- A drone's spray pump is driven by magnets through a closed plastic can. This part holds the motor in line with that can.
- Datum: outer face of the can's flange, 71 mm across; heights outward.
- Four 2.9 mm screws on a 30.5 mm radius hold the can to the pump.
- Magnet cup: 43 mm outside, turns from 1.5 to 28.5 mm. It clears the can's wall by 1 mm, so the motor must be centred to better than that.
- Motor: 42 mm across, 230 g, face at 34.5 mm, 5 mm shaft, two M3 threads on a 12.5 mm radius.
- Torque: 0.3 N m at most, at 12,000 rpm.
- Keep within 45 mm of the axis; a flowmeter and a second pump are beside it.
- Chemical splashes and washing.
- Volume: 10,000 a year.

The motor must stand 34.5 mm off the can with a spinning cup between them, so the natural form is a flanged sleeve with an end plate. Moulded in PA6-GF30 it comes out in one straight pull, and splashes don't corrode it.

Inside, the sleeve is 46 to 47.2 mm across, which leaves at least 1.5 mm round the cup. Its wall is about 2.5 mm, the flange and end plate 3 mm.

The flange has the can's outline and screw circle. The same four screws then clamp spacer and can together, and no more are needed.

Screws also do the centring. Play is 0.15 mm at the can, 0.15 mm at the flange and 0.2 mm at the motor: 0.5 mm at worst, against 1 mm of clearance. A 10 mm hole passes the shaft.

The model, in build123d:

```python
"""Pump spacer. The outer face of the can's flange, the datum, is at z = 23.5; z points outward."""

import math
from build123d import *

CLEAR = {2.5: 2.9, 3: 3.4, 4: 4.5, 5: 5.5, 6: 6.6, 8: 9}  # ISO 273 medium
VOLUTE_H = 20
PUMP_SCREW_R = 30.5
CAN_FLANGE = 3.5
SPACER_TOP = 58
Z = Vector(0, 0, 1)
CUT = Mode.SUBTRACT


def sin(angle):
    return math.sin(math.radians(angle))


def cos(angle):
    return math.cos(math.radians(angle))


def tan(angle):
    return math.tan(math.radians(angle))


def ring_of(count, radius, start=0):
    return [(radius * cos(start + k * 360 / count), radius * sin(start + k * 360 / count)) for k in range(count)]


def outline(points, plane=Plane.XY, radius=0):
    """Sketch: a polygon, its corners rounded."""
    with BuildSketch(plane) as sketch:
        with BuildLine():
            Polyline(*points, close=True)
        make_face()
        if radius:
            fillet(sketch.vertices(), radius)
    return sketch.sketch.face()


def turned(profile, at=(0, 0, 0), along=Z, mode=Mode.ADD, radius=0):
    """Revolves a profile of (radius, height) about an axis."""
    base = Plane(at, z_dir=along)
    section = Plane(at, x_dir=base.x_dir, z_dir=-base.y_dir)
    return revolve(outline(profile, section, radius), Axis(at, along), mode=mode)


def boss(at, along, d, height, draft=0, mode=Mode.ADD):
    """A round boss, or with CUT a cored hole, of diameter d at its root."""
    return turned([(0, 0), (d / 2, 0), (d / 2 - height * tan(draft), height), (0, height)], at, along, mode)


PUMP_SCREWS = ring_of(4, PUMP_SCREW_R, 10)
PUMP_MOTOR_SCREWS = ring_of(2, 12.5)

foot = VOLUTE_H + CAN_FLANGE
with BuildPart() as spacer:
    turned([(23.6, foot), (35.5, foot), (35.3, foot + 3), (26.2, foot + 3), (25.5, SPACER_TOP), (5, SPACER_TOP), (5, SPACER_TOP - 3), (23, SPACER_TOP - 3)])
    for x, y in PUMP_SCREWS:
        boss((x, y, foot), Z, 3.2, 3, mode=CUT)
    for x, y in PUMP_MOTOR_SCREWS:
        boss((x, y, SPACER_TOP), -Z, CLEAR[3], 3, mode=CUT)

result = spacer.part
```
